- Holds a side arm off a robot's post, so that the torch can be cleaned beside the robot.
- Datum: the post's flat side, 254 mm wide. The stub's centre lies on the side's middle line, 64 mm below the post's upper edge.
- The side arm is an 88.9 mm square tube that lies across the stub's far end. Its near face is 203.55 mm from the datum. Its corners have a radius of 9.5 mm, and one end of it stands only 0.55 mm past the stub's side.
- The side arm weighs 12 kg, with its centre 330 mm along from the stub. At 598 mm along it carries a cleaning unit of 12 kg.
- The cleaner may sink by no more than 0.5 mm from twist in the stub, as the torch finds it by position.
- It rides on a carriage, among spatter and dust.
- 40 a year.

The load hangs to one side, so it twists the stub more than it bends it: 9.81 × (12 × 0.598 + 12 × 0.33) = 109 N m. That calls for a closed section. An 88.9 mm square tube with a 6.35 mm wall twists by 0.00008 rad over its length, which lowers the cleaner by 0.05 mm. A channel of the same size and wall, free to warp, would let it down by about 8 mm.

The size matches the side arm, so the two meet flush above and below. Only the side toward the cleaner takes a plain fillet weld. Above and below, the stub's square end faces the arm's rounded corners, and the gap, from 0.5 mm at the inside of the wall to 9.5 mm at the outside, is filled with weld. On the fourth side the arm ends 0.55 mm past the stub, which leaves a fillet no ledge. So the outer edge of the stub's end is bevelled there, 4 mm at 45 degrees, and the weld fills the bevel. That leaves 2.35 mm of the wall to stand against the arm. On the post it leaves 19 mm up to the edge, enough for the upper weld.

The stub is S235 hollow section, sawn square to 203.55 mm, bevelled along that one edge, welded at both ends and painted with the post. It has no holes.

The model, in FreeCAD:

```python
"""Outrigger stub. It lies along x, from the outrigger (the side arm) at x = 0 to the post's side at x = 203.55."""

import FreeCAD as App
import Part
from FreeCAD import Vector

TUBE_WALL = 6.35
POST = 254
OUTRIGGER = 88.9
OUTRIGGER_Y = -375
BEVEL = 4  # at 45 degrees, for the weld on the side where the outrigger ends


def oblong(long, wide, high, radius):
    """A bar along x from x = 0, centred on the axis, with its four long edges rounded."""
    bar = Part.makeBox(long, wide, high, Vector(0, -wide / 2, -high / 2))
    return bar.makeFillet(radius, [e for e in bar.Edges if e.BoundBox.XLength > long / 2])


wide = OUTRIGGER
high = OUTRIGGER
long = -OUTRIGGER_Y - OUTRIGGER / 2 - POST / 2
wall = TUBE_WALL
corner = 1.5 * TUBE_WALL

tube = oblong(long, wide, high, corner)
tube = tube.cut(oblong(long, wide - 2 * wall, high - 2 * wall, corner - wall))

points = [(-BEVEL, wide / 2 - 2 * BEVEL), (2 * BEVEL, wide / 2 + BEVEL), (-BEVEL, wide / 2 + BEVEL)]
bevel = Part.Face(Part.makePolygon([Vector(x, y, -high / 2) for x, y in points + points[:1]]))
tube = tube.cut(bevel.extrude(Vector(0, 0, high)))  # it runs out in the rounded corners

result = tube.removeSplitter()
Part.show(result)
```
